At each of the four main pivots of a welding positioner, something must take the sideways push between a bronze bush flange, 116 mm across, and a machined steel face on the fixed side that is at least 104 mm across. Both sit on a steel pin of 80 mm. The joints swing slowly, a few times an hour, and take up to 7 kN sideways.

The frames are welded and faced one by one, so the gap comes out between 2.5 and 6.5 mm, 4.5 as drawn. After assembly 0.5 mm of play should remain. Grease gets there, but so do damp and grinding dust, and the faces can't be painted. That makes 160 pieces a year.

The gap differs from frame to frame, so the fitter measures it and picks a washer from a set 2 to 6 mm thick. All share one outline; the nominal one is 4 mm, which leaves 0.5 mm in the gap as drawn.

Cold-rolled 304 sheet arrives flat and smooth enough to run against bronze, and doesn't rust where paint can't go. It only needs laser cutting and deburring.

The outside is 116 mm, the same as the bush's flange, so the whole bronze face is backed. The bore is 80.5 mm, loose enough to slide over the pin and close enough to stay centred. On the smaller steel face the contact runs from 80.5 to 104 mm, about 3,400 mm², so 7 kN presses with 2 MPa.

The part in build123d (millimetres):

```python
"""Thrust washer."""

from build123d import *

BUSH_FLANGE = 116
THRUST_T = 4
THRUST_BORE = 80.5
CUT = Mode.SUBTRACT


def round_bar(d, start, end, mode=Mode.ADD):
    way = Vector(end) - Vector(start)
    add(Solid.make_cylinder(d / 2, way.length, Plane(start, z_dir=way)), mode=mode)


def disc(d, z0, z1, mode=Mode.ADD):
    round_bar(d, (0, 0, z0), (0, 0, z1), mode)


with BuildPart() as washer:
    disc(BUSH_FLANGE, 0, THRUST_T)
    disc(THRUST_BORE, 0, THRUST_T, CUT)

result = washer.part
```
